In a greased reducer, an orbiting steel disc must be kept from drifting forwards along the shaft. The part wanted sits on the shaft, turns with it and also spaces the next bearing. Heights are from the disc's front face, in mm.

- Shaft: 14.98 across; a step in it ends at height 0.
- Disc: bore 23 with 0.2 chamfers, its centre 1.0 off the shaft's axis. It turns at 2,600 rpm against the shaft and pushes only lightly. It runs on caged rollers in its bore, and their cage must be kept back too.
- Shim and bearing: they start at height 2.8. The bearing's inner ring is 17.5 across, and only that ring may be loaded.
- Output pins: they leave a free circle of 27.4.
- Output flange: its face is at height 1.0, with a 24 pocket in the middle.
- Needed: 200 a year.

The disc's bore edge slides past this part at about 2,600 / 60 × 2π × 0.0117 = 3.2 m/s, steel against it, so it is turned from phosphor bronze.

It has a thin rim and a hub. The disc's chamfered bore reaches 11.5 + 0.2 + 1.0 = 12.7 mm from the shaft's axis. A 26 mm rim with a 0.2 mm edge is flat out to 12.8 mm, so it covers the bore all the way round and still clears the pins by 0.7 mm. The rim is 0.6 mm thick, which leaves 0.4 mm to the output flange.

The hub is 17 mm across, inside the outline of the bearing's inner ring, and brings the total height to 2.8 mm.

The model, in build123d:

```python
"""Thrust collar."""

from math import hypot
from build123d import *

LEAD_IN = 0.3
END_D = 15
THRUST_HUB_D, THRUST_H, THRUST_D, THRUST_T, THRUST_EDGE = 17, 2.8, 26, 0.6, 0.2  # the rim keeps back the disc and its roller cage, the hub spaces the bearing


def turned(points, centre=(0, 0)):
    """Revolves (diameter, z) or (diameter, z, chamfer) corners about an upright axis."""
    with BuildSketch(Plane((*centre, 0), (1, 0, 0), (0, -1, 0)), mode=Mode.PRIVATE) as section:
        Polygon(*[(d / 2, z) for d, z in chamfered(points)], align=None)
    return revolve(section.sketch, Axis((*centre, 0), (0, 0, 1)), mode=Mode.PRIVATE)


def chamfered(points):
    """The same corners, each chamfer written out as two."""
    out = []
    for k, (d, z, *size) in enumerate(points):
        if not size:
            out.append((d, z))
            continue
        for other in (points[k - 1], points[(k + 1) % len(points)]):
            step = size[0] / hypot((other[0] - d) / 2, other[1] - z)
            out.append((d + (other[0] - d) * step, z + (other[1] - z) * step))
    return out


with BuildPart() as collar:
    add(turned([(END_D, 0, LEAD_IN), (THRUST_D, 0, THRUST_EDGE), (THRUST_D, THRUST_T), (THRUST_HUB_D, THRUST_T), (THRUST_HUB_D, THRUST_H), (END_D, THRUST_H)]))

result = collar.part
```
